- A bright metallic trim round the toe of a toy robot's foot; decoration that also meets table legs and skirting boards first.
- Datum: floor below the ankle, front toward −y.
- Foot's outer form at the toe: a rounded outline 48 mm wide and reaching y = −38 at z = 2, slightly smaller at z = 13. The band should continue it.
- Opening in the foot: upper edge at z = 13.2; its ends at y = −9.9 there, leaning back 3.5° toward the floor.
- Sole plate: z = 2 to 3.2, its edge 1.4 mm inside the foot's form.
- Foot posts end at z = 12.6 and sole bosses at z = 11, both at x = ±17, y = −14. A 2.3 mm screw passes through each pair.
- Loads: about 2 N when the toy walks into a wall; falls from 850 mm.
- 200,000 a year, for two feet.

The band must look like metal at a toy's price. ABS takes chrome plating well, so I mould it and plate it.

The wall is 1 mm, from 0.2 to 1.2 mm inside the foot's form, which leaves 0.2 mm to the sole plate. Height runs from z = 2 to 12.6, 0.6 mm short of the foot's edge. The ends lean with the opening and keep a small gap, so plating thickness does not matter there.

Two tabs, 1.6 mm thick, fill the space between posts and bosses. The foot's own screws pass through 2.6 mm holes and clamp them, so the band needs no glue, which would hold poorly on chrome.

Four V notches, about 2.5 mm deep, break the upper edge: two in front and one at each side. The cavity forms them from above, so the mould opens straight along z.

The part in FreeCAD (millimetres):

```python
"""Toe band."""

import math
import FreeCAD as App
import Part
from FreeCAD import Vector

LEFT, RIGHT = 1, -1
Z = Vector(0, 0, 1)
WALL, LEG_WALL = 1.3, 1.2  # the thinner one in legs and feet
SHUT_OFF = 3.5  # lean of the faces on which cavity and core shut
PLAY = 0.2  # between two mouldings
CLEAR_D = 2.6
LUG = 1.6
FOOT = ((2, -24, 24, -38, 39.6, (3.4, 2.6)), (13, -23.7, 23.7, -37.6, 39.2, (3.4, 2.6)), (20, -23, 23, -35.6, 37.4, (3.4, 2.6)), (27, -21.4, 21.4, -30, 31.5, (3, 2.6)), (33, -19.2, 19.2, -22.8, 24.8, (2.6, 2.6)), (38, -17.3, 17.3, -18.6, 20.9, (2.6, 2.6)), (42, -15.6, 15.6, -14.6, 17.8, (2.6, 2.6)))
SOLE_Z = 2
BAND_TOP, BAND_END_Y, BAND_NOTCH_X, BAND_NOTCH_Y = 12.6, -10, 11, -24
FOOT_SCREW = (17, -14)


def spline(points, first, last):
    """A cubic spline through points, one unit of parameter apart, with the given end derivatives."""
    n = len(points) - 1
    c, d = [0.0], [first]
    for i in range(1, n):
        m = 1 / (4 - c[-1])
        d.append(((points[i + 1] - points[i - 1]) * 3 - d[-1]) * m)
        c.append(m)
    slopes = [last]
    for i in range(n - 1, -1, -1):
        slopes = [d[i] - slopes[0] * c[i]] + slopes
    poles = [points[0], points[0] + first * (1 / 3)]
    for i in range(1, n):
        poles.append(points[i] * 2 - points[i + 1] + (slopes[i] * 2 + slopes[i + 1]) * (1 / 3))
    poles += [points[n] - last * (1 / 3), points[n]]
    curve = Part.BSplineCurve()
    curve.buildFromPolesMultsKnots(poles, [4] + [1] * (n - 1) + [4], [float(k) for k in range(n + 1)], False, 3)
    return curve.toShape()


def section(z, x0, x1, y0, y1, n):
    """The level outline at height z: x0 to x1 wide at y = 0, y0 to y1 deep. n (back, front): 2 an ellipse, 6 nearly square."""
    x, half, edges = (x0 + x1) / 2, (x1 - x0) / 2, []
    for deep, power in zip((y1, y0), n):
        turns = [k * math.pi / 400 for k in range(401)]
        rise = [abs(math.sin(t)) ** (2 / power) if 0 < k < 400 else 0 for k, t in enumerate(turns)]
        fine = [Vector(x + half * math.copysign(abs(math.cos(t)) ** (2 / power), math.cos(t)), deep * r, z) for t, r in zip(turns, rise)]
        run = [0.0]
        for a, b in zip(fine, fine[1:]):
            run.append(run[-1] + (b - a).Length)
        points = [fine[0]]
        for k in range(1, 12):
            s = run[-1] * k / 12
            i = max(j for j in range(400) if run[j] <= s)
            points.append(fine[i] + (fine[i + 1] - fine[i]) * ((s - run[i]) / (run[i + 1] - run[i])))
        points.append(fine[-1])
        way = Vector(0, math.copysign(run[-1] / 12, deep), 0)
        edges.append(spline(points, way, way * -1))
    return Part.Wire(edges)


def even(rows, count=22):
    """Rows at even steps, on curves that pass through the given ones and never overshoot them."""
    flat = [(*r[:5], *r[5]) for r in rows]
    steps = [math.hypot(b[0] - a[0], max(abs(v - u) for u, v in zip(a[1:5], b[1:5]))) for a, b in zip(flat, flat[1:])]
    rates = [[(v - u) / h for u, v in zip(a, b)] for a, b, h in zip(flat, flat[1:], steps)]
    slopes = [rates[0], *([2 * p * q / (p + q) if p * q > 0 else 0 for p, q in zip(a, b)] for a, b in zip(rates, rates[1:])), rates[-1]]
    out = []
    for i in range(count):
        s, k = i * sum(steps) / (count - 1), 0
        while k < len(steps) - 1 and s > steps[k]:
            s, k = s - steps[k], k + 1
        t, h = s / steps[k], steps[k]
        r = [(1 + 2 * t) * (1 - t) ** 2 * a + t * (1 - t) ** 2 * h * p + t * t * (3 - 2 * t) * b + t * t * (t - 1) * h * q for a, b, p, q in zip(flat[k], flat[k + 1], slopes[k], slopes[k + 1])]
        out.append((*r[:5], (r[5], r[6])))
    return out


def foot_body(wall):
    """A smooth upright solid through the rows of FOOT. wall: the surface that far inside the skin, which runs past the open ends."""
    rows = []
    for k, r in enumerate(FOOT):
        a, b = FOOT[max(k - 1, 0)], FOOT[min(k + 1, len(FOOT) - 1)]
        rows.append((r[0], *(r[i] + wall * math.hypot(1, (b[i] - a[i]) / (b[0] - a[0])) * (1 if i % 2 else -1) for i in range(1, 5)), r[5]))

    def run_past(first, second):
        past = abs(wall / 2 / (second[0] - first[0]))
        return (*(u + (u - v) * past for u, v in zip(first[:5], second[:5])), first[5])

    rows = [run_past(rows[0], rows[1]), *rows[1:-1], run_past(rows[-1], rows[-2])]
    return Part.makeLoft([section(*r) for r in even(rows)], True, False, False, 8)


def band_screws():
    return [(hand * FOOT_SCREW[0], FOOT_SCREW[1]) for hand in (LEFT, RIGHT)]


def toe(end, low, top):
    """All that lies between two heights and ahead of a leaning face, which is at y = end at the top."""
    foot = end + (top - low) * math.tan(math.radians(SHUT_OFF))
    points = [Vector(-30, y, z) for y, z in ((-50, low), (foot, low), (end, top), (-50, top), (-50, low))]
    return Part.Face(Part.makePolygon(points)).extrude(Vector(60, 0, 0))


def band_room():
    return toe(BAND_END_Y - PLAY / 2, SOLE_Z, BAND_TOP)


def vee(x, y, way, half, r=0.8):
    """A V-shaped bar with a round bottom, from (x, y) along way."""
    across = Z.cross(way).normalize()
    low, high = BAND_TOP - 2.8, BAND_TOP + 0.5
    lean = math.atan((high - low) / half)
    side, rise = r * math.sin(lean), r * math.sin(lean) * math.tan(lean)
    spots = ((-half, high), (-side, low + rise), (0, low + r / math.cos(lean) - r), (side, low + rise), (half, high))
    a, b, c, d, e = [Vector(x, y, z) + across * u for u, z in spots]
    edges = [Part.LineSegment(a, b).toShape(), Part.Arc(b, c, d).toShape(), Part.LineSegment(d, e).toShape(), Part.LineSegment(e, a).toShape()]
    return Part.Face(Part.Wire(edges)).extrude(way)


def band_notches():
    notches = []
    for hand in (LEFT, RIGHT):
        notches.append(vee(hand * BAND_NOTCH_X, -45, Vector(0, 16, 0), 4.5))
        notches.append(vee(hand * 16, BAND_NOTCH_Y, Vector(hand * 14, 0, 0), 3.2))
    return notches


def make_toe_band():
    """The bright band round the toe, clamped by its two tabs between foot and sole."""
    band = foot_body(0.2).common(band_room()).cut(foot_body(LEG_WALL))
    tab_room = foot_body(WALL / 2)
    tabs, holes = [], []
    for x, y in band_screws():
        inner, outer = x - math.copysign(3, x), 2 * x
        tab = Part.makeBox(abs(outer - inner), 6.8, LUG, Vector(min(inner, outer), y - 3.4, BAND_TOP - LUG))
        upright = [e for e in tab.Edges if e.BoundBox.ZLength > LUG / 2]
        tabs.append(tab.makeFillet(2, upright).common(tab_room))
        holes.append(Part.makeCylinder(CLEAR_D / 2, 3, Vector(x, y, BAND_TOP - 3)))
    band = band.multiFuse(tabs).removeSplitter()
    for tool in holes + band_notches():
        band = band.cut(tool)
    return band


result = make_toe_band()
Part.show(result)
```
